- Cross beam under each end of a patient couch's sliding stage; it ties the stage to a sideways telescopic rail. 500 a year, two per machine.
- Datum: the stage plate's underside, the stage's centre line, and the rail's mounting face.
- Rail: 63 mm high and 596 mm long, seven M8 screws every 80 mm from −240 to 240, 38 mm down, reaching 17 mm into the beam.
- Stage: two M10 screws from above at ±194 mm, 10 mm behind the rail's face, reaching 24 mm in.
- End panel: two M5 screws from the outside at ±140 mm, 53 mm down.
- Load: up to 5 kN, split between the M10 points. With the stage 250 mm aside, one point stands 146 mm beyond the rail's support.
- Room: 73 mm down to a fixed table, ±296 mm sideways.

All joints meet a plain rectangular bar, so I saw it from aluminium 6061-T6 flat and only drill and tap it.

The section is 20 × 70 mm. The height covers the 63 mm rail and leaves 3 mm over the table. The thickness gives the M8 screws their 17 mm and puts the M10 threads in the middle of the edge, with 5 mm on each side. At 560 mm long, the bar takes all seven rail screws and stays 16 mm inside the room at each end.

The load case with the stage aside settles strength: 2.5 kN × 146 mm = 365 N m. Standing on edge, the bar has a section modulus of 20 × 70² / 6 = 16,300 mm³, so it sees 22 MPa even without help from the rail. The row of M8 holes lies within 3 mm of mid-height, where it costs little.

The part in CadQuery (millimetres):

```python
"""Stage beam. x = 0 is the stage's centre line, y = 469 the rail's mounting face, and z = 853 the stage plate's underside."""

import cadquery as cq


def grid(us, vs):
    return [(u, v) for u in us for v in vs]


def both(size):
    return -size, size


STAGE_Z = (783, 995)
TABLE_DECK_HALF = 440
TABLE_DECK_Z = (825, 850)
GUIDE_25_TOP = 36
LATERAL_RAIL, LATERAL_RAIL_Z, LATERAL_RAIL_SCREWS = (29, 63), 815, range(-240, 241, 80)
STAGE_BEAM_Y, STAGE_PLATE_Z = TABLE_DECK_HALF + LATERAL_RAIL[0], (TABLE_DECK_Z[1] + 3, TABLE_DECK_Z[1] + 9)
BEAM_X = (90, 150)
WALL_X = BEAM_X[1] + GUIDE_25_TOP + 8
END_PANEL_SCREWS = grid(both(140), [800])

low = STAGE_PLATE_Z[0]
rail_face = cq.Workplane("XZ", origin=(0, STAGE_BEAM_Y, 0))
top_face = cq.Workplane("XY", origin=(0, STAGE_BEAM_Y + 10, low))

beam = (
    cq.Workplane("XY")
    .box(560, 20, low - STAGE_Z[0], centered=(True, False, False))
    .translate((0, STAGE_BEAM_Y, STAGE_Z[0]))
    .copyWorkplane(rail_face)
    .pushPoints(grid(LATERAL_RAIL_SCREWS, [LATERAL_RAIL_Z]))
    .hole(8)
    .copyWorkplane(rail_face)
    .pushPoints(END_PANEL_SCREWS)
    .hole(5)
    .copyWorkplane(top_face)
    .pushPoints(grid(both(WALL_X), [0]))
    .hole(10, 30)
)

result = beam
```
